- Keeps a swinging leg plate from sliding off a flat wooden axle. Two are stacked on each end.
- Distances are from the figure's middle. The axle is 5 mm wide out to 25.7 mm, then 4 mm wide; it is 2.5 mm thick throughout.
- The leg plate's outer face is at 24.35 mm, and its hole is 6 mm across. It must stay free to swing.
- A wing stands outside the stack at a slant. Its inner face is 31.9 mm out beside the axle and comes 0.2 mm closer for every millimetre rearward. The axle runs on through an 8 mm hole in the wing, centred 2 mm below the axle; the spacer must not slip into it.
- Pushed on by hand, without glue.
- Sideways load: a light nudge from the leg.
- 800 a year.

From the axle's shoulder to the wing is 6.2 mm at the axle and less towards the rear, which leaves room for two thicknesses of 2.5 mm plywood. The spacer is therefore a plain laser-cut disc of the linden sheet, used in pairs.

Its slot is 3.9 × 2.4 mm on a 4 × 2.5 mm axle, so it grips when pressed on. It stops on the 5 mm shoulder, 1.35 mm clear of the leg, and so cannot pinch it. The pair ends 30.7 mm out, and the wing keeps it from working off.

The diameter is 10 mm. That overlaps the leg's 6 mm hole by 2 mm all round and leaves at least 2.7 mm of wood at the slot's corners. It is also 2 mm wider than the wing's hole, so the disc cannot slip in: the hole sits low and reaches 1 mm past the disc's lower edge, but above and at both sides the disc meets wood. The slanting wing limits it from above: beyond about 6 mm radius the outer disc would touch it.

The model, in CadQuery:

```python
"""Hip spacer, drawn about its own centre, with z along the axle.

The slot is turned as the axle lies in the figure, its 4 mm width rising 26.5 degrees to the rear; on a round disc any angle would do.
"""

import cadquery as cq

PLY = 2.5  # linden (shina) craft plywood, a special order; set it to each batch of sheet
GRIP = 0.1  # the slot is this much smaller than the axle's end, in width and in length; the wing also traps the spacers
BAR_END = 4
SPACER_D = 10
WING_RISE = 26.5


def slot(length, tilt=0):
    """A cutter for a slot that grips a tab."""
    return (
        cq.Workplane("XY")
        .rect(PLY - GRIP, length - GRIP)
        .extrude(PLY, both=True)
        .rotate((0, 0, 0), (0, 0, 1), -tilt)
    )


# Two a side, pressed home on the journal's shoulder; they keep the leg on, and the wing traps them
spacer = (
    cq.Workplane("XY")
    .circle(SPACER_D / 2)
    .extrude(PLY / 2, both=True)
    .cut(slot(BAR_END, tilt=90 - WING_RISE))
)

result = spacer
```
